Please design a double gear for a servo's train: reduce 5.55 to 1 from the motor's pinion, then drive the next wheel at 4 to 1. It turns freely on a fixed 1.5 mm steel pin.

Origin: pin's axis, on the seat that carries the gear, z up. Both neighbours lie at x = 9.00, with 20° teeth.
- Motor pinion: 11 teeth, module 0.25, shift +0.35, z = −0.45 to 1.55.
- Next wheel: 48 teeth, module 0.3, shift −0.35, z = 1.55 to 2.75.

A post and a tower leave a radius of 8.0 mm for the first stage. Another gear on the same pin rests on this one, its underside at z = 3.15. The gear runs at up to 2,400 rpm and carries 8.4 mN·m at stall, in grease, from −10 to 60 °C. It should run quietly. Two thousand a year.

The ratios and centres fix the teeth: 61 at module 0.25, and 12 at module 0.3. Each is shifted by 0.35 against its neighbour, so the centres hold. The wheel's tip radius is 7.79 mm, inside the 8.0 mm allowed.

I mould both rows in one piece of acetal, which runs well on steel. Both rows and the bore's pin sit in the same half of the mould, so they run true to each other. The tooth force on the small row is 8.4/1.8 = 4.7 N.

The wheel is 1 mm thick and stays 0.5 mm below the next wheel. The small teeth rise to 2.8 mm. A 3 mm hub goes on to 3.05 mm, so the gear above rests on a smooth ring and not on teeth.

The bore is 1.55 mm, with 0.05 mm of play. Three gates feed the underside evenly, in wells 0.2 mm deep that take their scars.

The model, in build123d:

```python
"""Gear 1."""

from math import acos, cos, degrees, pi, radians, sin, tan
from build123d import *

STAGES = [(0.25, 11, 61), (0.3, 12, 48), (0.4, 10, 35), (0.5, 10, 34)]
PRESSURE_ANGLE = 20
SHIFT = 0.35  # pinions outward, wheels inward
TOOTH_DEPTH = 2.3  # in modules; the mating tips clear the round roots
BACKLASH = 0.05  # at each mesh, shared by the two gears
PIN_PLAY = 0.05  # of the gears on their pins; the moulds' bores, seats and journals are brought to size after the first shots, within 0.02
LEAD_IN = 0.3
PIN_D = 1.5
GEAR_BORE = PIN_D + PIN_PLAY
END_PLAY = 0.05
GEAR1_Z, GEAR1_FACE, GEAR1_TEETH_H, GEAR1_HUB_D = 22.7, 1, 2.8, 3
GEAR3_Z = 25.8
GEAR1_H = GEAR3_Z - END_PLAY - GEAR1_Z
GATES, WELL_D, WELL_DEPTH = 3, 1.6, 0.2  # gears 1 and 2 are each fed by a ring of pin gates, whose scars lie in wells
GEAR1_GATE_R = 2.7
ON_FLOOR = (Align.CENTER, Align.CENTER, Align.MIN)


def level(z):
    return Plane.XY.offset(z)


def polar(r, angle):
    return r * cos(radians(angle)), r * sin(radians(angle))


def gate_wells(radius):
    """Cuts the ring of wells in a gear's underside."""
    with PolarLocations(radius, GATES):
        Cone(WELL_D / 2, WELL_D / 2 - WELL_DEPTH, WELL_DEPTH, align=ON_FLOOR, mode=Mode.SUBTRACT)


def tip_radius(module, teeth, shift):
    return module * (teeth / 2 + 1 + shift)


def gear_outline(z, module, teeth, shift, phase=0.0):
    """Involute spur teeth; each root is one full round that runs into both flanks without a notch. At phase 0 a tooth points along +x."""
    alpha, pitch = radians(PRESSURE_ANGLE), 360 / teeth
    tip = tip_radius(module, teeth, shift)
    root = tip - TOOTH_DEPTH * module
    base = module * teeth / 2 * cos(alpha)

    def lean(r):
        return acos(min(base / r, 1))

    def half(r):
        return degrees((pi / 2 + 2 * shift * tan(alpha) - BACKLASH / module / 2) / teeth + tan(alpha) - alpha - tan(lean(r)) + lean(r))

    # the foot is where the root's round is tangent to the flank, at the base circle or above it
    foot = root
    for _ in range(4):
        gap = radians(pitch / 2 - half(foot))
        foot = max(base, root / (cos(gap) - sin(gap) * tan(pi / 4 - (gap + lean(foot)) / 2)))
    middle = 0.6 * foot + 0.4 * tip

    with BuildSketch(level(z)) as outline:
        with BuildLine():
            for k in range(teeth):
                at = (k + phase) * pitch
                for side in (-1, 1):
                    ThreePointArc(*(polar(r, at + side * half(r)) for r in (foot, middle, tip)))
                Line(polar(tip, at - half(tip)), polar(tip, at + half(tip)))
                ThreePointArc(polar(foot, at + half(foot)), polar(root, at + pitch / 2), polar(foot, at + pitch - half(foot)))
        make_face()
    return outline.sketch


def pinion_outline(z, stage):
    module, teeth, _ = STAGES[stage]
    return gear_outline(z, module, teeth, SHIFT)


def wheel_outline(z, stage, phase=0.0):
    module, _, teeth = STAGES[stage]
    return gear_outline(z, module, teeth, -SHIFT, phase)


with BuildPart() as gear:
    extrude(wheel_outline(0, 0), GEAR1_FACE)
    extrude(pinion_outline(GEAR1_FACE, 1), GEAR1_TEETH_H - GEAR1_FACE)
    Cylinder(GEAR1_HUB_D / 2, GEAR1_H, align=ON_FLOOR)
    with Locations((0, 0, GEAR1_H)):
        CounterSinkHole(GEAR_BORE / 2, GEAR_BORE / 2 + LEAD_IN)
    gate_wells(GEAR1_GATE_R)

result = gear.part
```
